- Holds a drone's 5.7 GHz video antenna away from a metal landing strut.
- Datum: the strut's axis. A clamp on the strut has an eye 10.4 mm across, running fore and aft, from 11 mm ahead of the datum to 11 mm behind it.
- The antenna weighs 10 g and should hang at least 75 mm behind the datum, well over its 53 mm wavelength. Its hanging part sits about 17 mm beyond the end of its jack's mount.
- The jack has a 1/4-36 UNS thread, 7 mm of which goes into its mount. Its lead comes crimped on, is 3.2 mm thick, ends in an MMCX plug and must run hidden to a point just ahead of the eye, where a cable bush for a 5 mm hole closes the way in.
- Rain and vibration. 150 wanted a year.

A thick-walled tube does three jobs here: it is the arm, the cable duct and the jack's mount. Stock 6061-T6, 10 mm across with a 5 mm bore, slides into the 10.4 mm eye with room for glue and passes the 3.2 mm lead with its MMCX plug, which is about 4 mm across if straight.

The rear end is tapped 1/4-36 UNS, 10 mm deep, for the 7 mm of jack thread. The wall left outside the thread is (10 - 6.35) / 2 = 1.8 mm, which a thin tube would not give. The tap drill runs on to 12.5 mm to clear the tap's tip.

At 87 mm long, the tube can stand 18 mm ahead of the strut's axis, where the bush is easy to reach, and end 69 mm behind it. The antenna then hangs about 86 mm from the strut. Sawing, drilling and tapping make the part.

The part in CadQuery (millimetres):

```python
"""Antenna boom, along z: z = 0 is its front end, 18 mm ahead of the strut's axis, and the top is its rear end.
That end is tapped 1/4-36 UNS for an SMA jack, whose lead ends in an MMCX plug that passes the bore."""

import cadquery as cq

SMA_D = 6.35
BOOM_D = 10
BOOM_WALL = 2.5
BOOM_L = 87
BOOM_THREAD = 10
BOOM_DRILL = (5.6, 12.5)


def bore(d, depth):
    """A hole down from the boom's top."""
    return cq.Workplane("XY", origin=(0, 0, BOOM_L)).circle(d / 2).extrude(-depth)


result = (
    cq.Workplane("XY")
    .circle(BOOM_D / 2)
    .extrude(BOOM_L)
    .cut(bore(SMA_D, BOOM_THREAD))
    .cut(bore(*BOOM_DRILL))
    .cut(bore(BOOM_D - 2 * BOOM_WALL, BOOM_L))
)
```
